A floor robot carries a small PP water tank, which needs a permanent, tight top with its hose connections. Coordinates are the robot's: x left, y rear, z up from the floor.
- The tank's rim is at z 55 and its walls are 1.6 mm thick. Outline (corner radius): (98, 46; 5), (159, 46; 5), (140, 88; 20), (116, 114; 6), (98, 100; 6).
- Inside, the floor is at z 22.1. A 7.2 mm vent pipe at (108, 88) ends at z 53 and must stay open.
- Filling hose at (116, 100), suction hose at (112, 56). Both are silicone of 3 mm bore, come from above and start to bend at z 63.5.
- The pump must be able to draw the tank nearly empty.
- Water holds a little detergent. The tank is never opened.
- Make 60,000 a year.

The tank is PP, which hardly takes glue, so the lid is PP too and is welded on. It is a moulded plate 1.8 mm thick with the tank's outline.

A rib 2 mm deep runs round its underside, 0.1 mm inside the tank's walls, and places the lid for welding. The plate's flat underside stays 2 mm above the vent pipe.

Two barbs, 3.9 mm over the bead, stretch the 3 mm hoses. They end at z 63, just below the bends, so each hose sits straight on its barb. Their bores are 1.8 mm.

Under the suction barb a pipe 7 mm across reaches down to z 23.7. That leaves 1.6 mm to the floor: enough for the flow, and only a film of water stays behind. Pipe and barbs all point along the mould's pull, but the beads stand out by 0.2 mm all round. That is 0.4 mm on a neck of 3.5 mm, or 11%, and PP strips cleanly from a mould only up to about 5%. So the mould needs a pair of slides for the outsides of the barbs, parted along the line through both.

The part in build123d (millimetres):

```python
"""Water tank lid."""

import math
from build123d import *

WALL = 2.2
DRAFT, DEEP = 1, 0.6  # degrees; DEEP on tall walls
THIN_BARB = 3.9
STERN_Z = 18
STERN_FLOOR_Z = STERN_Z + WALL
WATER_PLAN = [(98, 46, 5), (159, 46, 5), (140, 88, 20), (116, 114, 6), (98, 100, 6)]  # 80 ml
WATER_TOP = 55
WATER_IN = (116, 100)
WATER_OUT = (112, 56)


def outline(corners, inset=0):
    """A polygon of corners (x, y) or (x, y, radius), moved inward by inset."""
    if sum(a[0] * b[1] - a[1] * b[0] for a, b in zip(corners, [*corners[1:], corners[0]])) < 0:
        corners = corners[::-1]
    runs = []
    for k, corner in enumerate(corners):
        before, here, after = (Vector(*corners[(k + i) % len(corners)][:2]) for i in (-1, 0, 1))
        u, v = (here - before).normalized(), (after - here).normalized()
        turn = math.atan2(u.cross(v).Z, u.dot(v))
        inward = Vector(-u.Y - v.Y, u.X + v.X).normalized()
        here += inward * (inset / math.cos(turn / 2))
        r = max(corner[2] - math.copysign(1, turn) * inset, 0) if len(corner) > 2 and corner[2] else 0
        reach = r * abs(math.tan(turn / 2))
        runs.append((here - u * reach, here + inward * math.copysign(r / math.cos(turn / 2) - r, turn), here + v * reach))
    edges = []
    for (a, middle, b), (c, _, _) in zip(runs, [*runs[1:], runs[0]]):
        edges += [Edge.make_three_point_arc(a, middle, b)] if (b - a).length > 1e-6 else []
        edges += [Edge.make_line(b, c)] if (c - b).length > 1e-6 else []
    return Face(Wire(edges))


def disc(d, x=0, y=0):
    return Face(Wire.make_circle(d / 2, Plane((x, y, 0)))).rotate(Axis((x, y, 0), (0, 0, 1)), 37)


def prism(sketch, start, end, draft=DRAFT, on="Z"):
    if on == "Y":
        start, end = -start, -end
    solid = Solid.extrude(sketch.moved(Pos(0, 0, start)), (0, 0, end - start))
    if draft:
        sides = [f for f in solid.faces() if abs(f.normal_at().Z) < 0.5]
        solid = solid.draft(sides, Plane((0, 0, start), z_dir=(0, 0, end - start)), draft)
    return solid.moved({"X": Plane.YZ, "Y": Plane.XZ, "Z": Plane.XY}[on].location)


def pad(sketches, start, end, draft=DRAFT, on="Z", mode=Mode.ADD):
    add([prism(s, start, end, draft, on) for s in (sketches if isinstance(sketches, list) else [sketches])], mode=mode)


def pocket(sketches, start, end, draft=DRAFT, on="Z"):
    pad(sketches, start, end, draft, on, Mode.SUBTRACT)


def fence(outer, inner, start, end, draft=DRAFT, on="Z"):
    """A wall between two outlines that thins toward its end."""
    add(prism(outer, start, end, draft, on) - prism(inner, start, end, -draft, on))


def posts(points, d, start, end, draft=DRAFT, on="Z"):
    pad([disc(d, *p[:2]) for p in points], start, end, draft, on)


def holes(points, d, start, end, draft=0, on="Z"):
    pocket([disc(d, *p[:2]) for p in points], start, end, draft, on)


def lathe(profile, at=(0, 0)):
    """The solid of a profile of (radius, z) about an upright axis."""
    return Solid.revolve(outline(profile).moved(Plane.XZ.location), 360, Axis.Z).moved(Pos(*at) * Rot(0, 0, 53))


def barbs(points, d, root, tip):
    """Hose barbs: a neck, and a bead of diameter d that tapers to the tip."""
    bead = tip + math.copysign(2.6, root - tip)
    add([lathe([(0, root), (d / 2 - 0.1, root), (d / 2 - 0.2, bead + math.copysign(0.3, root - tip)), (d / 2, bead), (d / 2 - 0.45, tip), (0, tip)], p[:2]) for p in points])


with BuildPart() as part:
    pad(outline(WATER_PLAN), WATER_TOP, WATER_TOP + 1.8)
    fence(outline(WATER_PLAN, 1.7), outline(WATER_PLAN, 3), WATER_TOP + 0.1, WATER_TOP - 2)
    barbs([WATER_IN, WATER_OUT], THIN_BARB, WATER_TOP + 1, WATER_TOP + 8)
    posts([WATER_OUT], 7, WATER_TOP + 1, STERN_FLOOR_Z + 3.5)  # dip pipe
    holes([WATER_OUT], 3.9, STERN_FLOOR_Z + 3.5, WATER_TOP, DEEP)
    holes([WATER_IN, WATER_OUT], 1.8, WATER_TOP, WATER_TOP + 8)

result = part.part
```
